Each side cover of our cart needs two hidden holds at its front edge. The cover must slide out sideways for service once the front panel is off, with everything above it left in place.

Measure from the cart's centre plane and from an upright seat plane across its front. The frame has an M5 thread in that plane, 110 mm off centre, at each hold. The cover, 4 mm ABS, starts 152 mm off centre. Its inner face bows at 1,096 mm radius: 19 mm ahead of the seat plane at 153 mm, and 13 mm ahead at 193 mm. The front panel covers everything inside 150 mm, and its inner face is at least 19 mm ahead of the seat plane.

The cover weighs about 3 kg and hangs on four points, two of them these. The holds serve left and right covers, upper and lower: 80 a year.

The cover's edge and the thread are 42 mm apart sideways, so the lug is a block on the cover with a leg that reaches in behind the front panel. Its front follows a bowed surface, which printing in PA12 gives for nothing; a milled block would need that curve cut 80 times a year.

The block is 40 mm wide and 16 mm high, and fills the space between the seat plane and the cover. That gives about 640 mm² of bond, ample for a share of 3 kg. It starts 1 mm behind the cover's edge, so glue and lug stay out of the seam.

The leg is 8 mm thick and lies flat on the seat plane. With a button head on it, it still clears the panel by at least 8 mm. A 6.6 mm hole for the M5 screw lets the cover be set to an even gap. The inner corner between leg and block has a 6 mm radius, where the leg would otherwise crack.

Top and bottom are alike, so one shape turned over fits all four places.

CAD program (FreeCAD, mm):

```python
"""Shell lug. Bonded inside a side cover's front edge and screwed behind the front panel: the cover slides out sideways while everything above it stays on.
The seat plane is x = -400, and the cart's front lies toward -x. The centre plane is y = 0, with the lug drawn on its -y side, and z = 0 is the lug's mid-height."""

import math

import FreeCAD as App
import Part
from FreeCAD import Vector

FRONT_X = -434
FRONT_BOW = 1100
SHELL_EDGE_Y = 152
SHELL_WALL = 4
COVER_HOLE = 6.6
TUBE = 30
RAIL_HOLE_Y = 110
NOSE_RAIL_X = -385
SHELL_LUG = 16
SHELL_LUG_LAP = 40
SHELL_LUG_LEG = 8


def front_point(y):
    """The point at y on the inside of the shell's bowed front, at the lug's underside."""
    x = FRONT_X + FRONT_BOW - math.sqrt((FRONT_BOW - SHELL_WALL) ** 2 - y ** 2)
    return Vector(x, y, -SHELL_LUG / 2)


NOSE_X = NOSE_RAIL_X - TUBE / 2
SHELL_LUG_SCREW = Vector(NOSE_X - SHELL_LUG_LEG, -RAIL_HOLE_Y, 0)

edge, tip, leg = -SHELL_EDGE_Y - 1, 10 - RAIL_HOLE_Y, NOSE_X - SHELL_LUG_LEG
end = edge - SHELL_LUG_LAP
bottom = -SHELL_LUG / 2
fillet = 6
fillet_mid = fillet * (1 - math.sqrt(0.5))

p1 = Vector(NOSE_X, tip, bottom)
p2 = Vector(leg, tip, bottom)
p3 = Vector(leg, edge + fillet, bottom)
p4 = Vector(leg - fillet, edge, bottom)
p5 = front_point(edge)
p6 = front_point(end)
p7 = Vector(NOSE_X, end, bottom)

outline = Part.Wire([
    Part.LineSegment(p1, p2).toShape(),
    Part.LineSegment(p2, p3).toShape(),
    Part.Arc(p3, Vector(leg - fillet_mid, edge + fillet_mid, bottom), p4).toShape(),
    Part.LineSegment(p4, p5).toShape(),
    Part.Arc(p5, front_point((edge + end) / 2), p6).toShape(),
    Part.LineSegment(p6, p7).toShape(),
    Part.LineSegment(p7, p1).toShape(),
])
lug = Part.Face(outline).extrude(Vector(0, 0, SHELL_LUG))

hole = Part.makeCylinder(COVER_HOLE / 2, SHELL_LUG_LEG + 2, SHELL_LUG_SCREW - Vector(1, 0, 0), Vector(1, 0, 0))
lug = lug.cut(hole)

result = lug
Part.show(result)
```
